A cutting bridge rolls along two rails at 0.2 m/s, and this part ends its travel. It stands on the flat top of a 100 mm square steel tube with 5 mm walls that crosses the end of the track. A rubber bumper on the bridge, 25 mm in diameter, strikes it level, with its centre 39 mm above the tube, and pushes with up to 2,500 N. Measured from the part's own centre, which is the tube's centreline, the edge of a rail foot lies 48.5 mm to one side, the tube ends at a weld seam 36 mm to that same side, and the part must not stand out past the tube's width. The same part serves all four corners, so it is struck from either direction. It lives among sparks and grit. 200 are needed a year.

The blow may come from either side, so I make the stop round: it needs no orientation when it is welded down. It is turned from S235 bar, which welds readily to the tube.

At 50 mm high it reaches 11 mm above the bumper's centre and backs most of its height. The blow gives 2,500 N x 39 mm = 97.5 N m at the foot. In the stop itself that is under 5 MPa. The tube's 5 mm wall is the weaker side, so the foot is wide: over 60 mm the moment becomes a couple of about 1.6 kN. A diameter of 60 mm also leaves 18.5 mm to the rail foot, 20 mm to each edge of the tube and 6 mm to the seam at its end. A 4 mm fillet all round fits there once the seam is ground flush, and carries the blow at under 15 MPa.

The top edge has a 3 mm chamfer, and a 14 mm hole runs through the axis.

CAD program (build123d, mm):

```python
"""End stop."""

from build123d import *

STOP_D, STOP_H, STOP_EDGE, STOP_HOLE = 60, 50, 3, 14
PLUS_X = Rot(0, 90, 0)
PLUS_Y = Rot(-90, 0, 0)
ON_BASE = (Align.CENTER, Align.CENTER, Align.MIN)
CUT = Mode.SUBTRACT
MIDDLE = [(0, 0)]


def boss(d, start, end, spots=MIDDLE, axis="Z", mode=Mode.ADD):
    """Cylinders along an axis; spots are the other two coordinates, in the order x, y, z."""
    places = [{"X": Pos(start, u, v) * PLUS_X, "Y": Pos(u, start, v) * PLUS_Y, "Z": Pos(u, v, start)}[axis] for u, v in spots]
    with Locations(*places):
        Cylinder(d / 2, end - start, align=ON_BASE, mode=mode)


def holes(d, start, end, spots=MIDDLE, axis="Z"):
    boss(d, start, end, spots, axis, CUT)


with BuildPart() as stop:
    boss(STOP_D, 0, STOP_H)
    chamfer(stop.edges().sort_by(Axis.Z)[-1], STOP_EDGE)
    holes(STOP_HOLE, 0, STOP_H)

result = stop.part
```
